A robot finds its charging dock by three infrared beams: one narrow, straight ahead, and one to each side that must not cross to the other side. This part shapes them.
- Datum: the face of the circuit board, with x = 0 at the middle diode.
- Diodes at x = 0 and ±25 mm, all at one height, shining straight out.
- Board: 1.6 mm thick, with two 2.2 mm holes at x = ±12.5 at the diodes' height.
- Dock panel: a flat inner face 20.8 mm in front of the board, clear to infrared.
- Light may not leak from one diode to the next, nor through this part.
- No load, dry, indoors.
- Yearly need: 100,000.

Three bare diodes would light the whole room alike. Each one gets its own cell in a single box of ABS, coloured with carbon black so that infrared does not pass through it. The walls between the cells are 2.4 mm thick at the board.

The box is 20.7 mm deep and ends 0.1 mm from the panel, so hardly any light escapes sideways there. Depth also sharpens the beams. The middle slit is 1.6 mm wide, which lets a point source shine only 0.8 / 20.7, about 2.2 degrees, to each side.

The outer windows begin exactly in front of their diodes, at x = ±25, and run 6.5 mm outward. Their light therefore spreads from straight ahead to about 17 degrees outward, and none crosses the middle but for the little that the diode's own width lets through.

Two pegs in the board's holes place the slits relative to the diodes. All cells open toward the board, so the mould needs no slides.

The part in build123d (millimetres):

```python
"""Beam baffle. A cell for each infrared diode; z = 0 on the board. The middle slit makes a narrow beam, and the outer windows cut each side beam off straight ahead of its own diode."""

from math import radians, tan
from build123d import *

DRAFT = 0.6
BOARD_T = 1.6
RECESS_BACK = -21
DOCK_BOARD_Y = 2
BEAM_X = 25
BAFFLE_HALF = (34, 5.4)
CUT = Mode.SUBTRACT
MID = [(0, 0)]


def both(*places):
    """These places and their mirror images across the centre line."""
    return [(side * p[0], *p[1:]) for p in places for side in (1, -1)]


def outline(*corners):
    """A closed sketch through corners (x, y) or (x, y, fillet radius)."""
    area = sum(a[0] * b[1] - a[1] * b[0] for a, b in zip(corners, corners[1:] + corners[:1]))
    with BuildSketch(mode=Mode.PRIVATE) as sketch:
        Polygon(*[c[:2] for c in (corners if area > 0 else corners[::-1])], align=None)
        for x, y, r in (c for c in corners if len(c) > 2 and c[2]):
            fillet(sketch.vertices().sort_by_distance((x, y, 0))[0], r)
    return sketch.sketch


def rect(x0, x1, y0, y1, r=0):
    return outline((x0, y0, r), (x1, y0, r), (x1, y1, r), (x0, y1, r))


def drafted(sketch, z0, z1, taper=DRAFT, on=Plane.XY):
    """The solid of a sketch, true to size at z0 and narrowing toward z1 by the draft; faces up to 3 high go without the usual one."""
    way = 1 if z1 > z0 else -1
    solids = []
    for face in sketch.faces():
        solid = Solid.extrude(face.moved(Location((0, 0, z0))), (0, 0, z1 - z0))
        if taper > DRAFT or taper and abs(z1 - z0) > 3:
            sides = [f for f in solid.faces() if abs(f.normal_at().Z) < 0.5]
            solid = solid.draft(sides, Plane((0, 0, z0), z_dir=(0, 0, way)), taper)
        solids.append(solid.moved(on.location))
    return solids


def prism(sketches, z0, z1, taper=DRAFT, on=Plane.XY, mode=Mode.ADD):
    """Drafted extrusion of one sketch or several."""
    add([s for sketch in (sketches if isinstance(sketches, list) else [sketches]) for s in drafted(sketch, z0, z1, taper, on)], mode=mode)


def spun(profile, start=0, sweep=360):
    """The solid of a profile (r, z) revolved about z, from one bearing through an angle."""
    face = (profile if hasattr(profile, "faces") else outline(*profile)).face().moved(Plane.XZ.location)
    return Solid.revolve(face, sweep, Axis.Z).rotate(Axis.Z, start - 90)


def turned(profile, start=45, sweep=360, at=MID, on=Plane.XY, mode=Mode.ADD):
    solid = spun(profile, start, sweep)
    add([solid.moved(on.location * Location((*p, 0))) for p in at], mode=mode)


def posts(at, d, z0, z1, taper=DRAFT, on=Plane.XY, mode=Mode.ADD):
    """Round bosses, d across at z0 and narrowing toward z1."""
    end = d / 2 - abs(z1 - z0) * tan(radians(taper)) * (abs(z1 - z0) > 3)
    turned([(0, z0), (d / 2, z0), (end, z1), (0, z1)], at=at, on=on, mode=mode)


BAFFLE_DEPTH = DOCK_BOARD_Y - RECESS_BACK - 2.3

half, high = BAFFLE_HALF
with BuildPart() as baffle:
    prism(rect(-half, half, -high, high, 1), 0, BAFFLE_DEPTH)
    cells = [(-BEAM_X / 2 + 1.2, BEAM_X / 2 - 1.2), (BEAM_X / 2 + 1.2, half - 1.5), (1.5 - half, -BEAM_X / 2 - 1.2)]
    prism([rect(*cell, 1.5 - high, high - 1.5) for cell in cells], 0, BAFFLE_DEPTH - 1.5, mode=CUT)
    prism([rect(*ends, -3, 3) for ends in ((-0.8, 0.8), (BEAM_X, BEAM_X + 6.5), (-BEAM_X - 6.5, -BEAM_X))], BAFFLE_DEPTH, BAFFLE_DEPTH - 1.5, mode=CUT)
    posts(both((BEAM_X / 2, 0)), 2.1, 0, -BOARD_T)

result = baffle.part
```
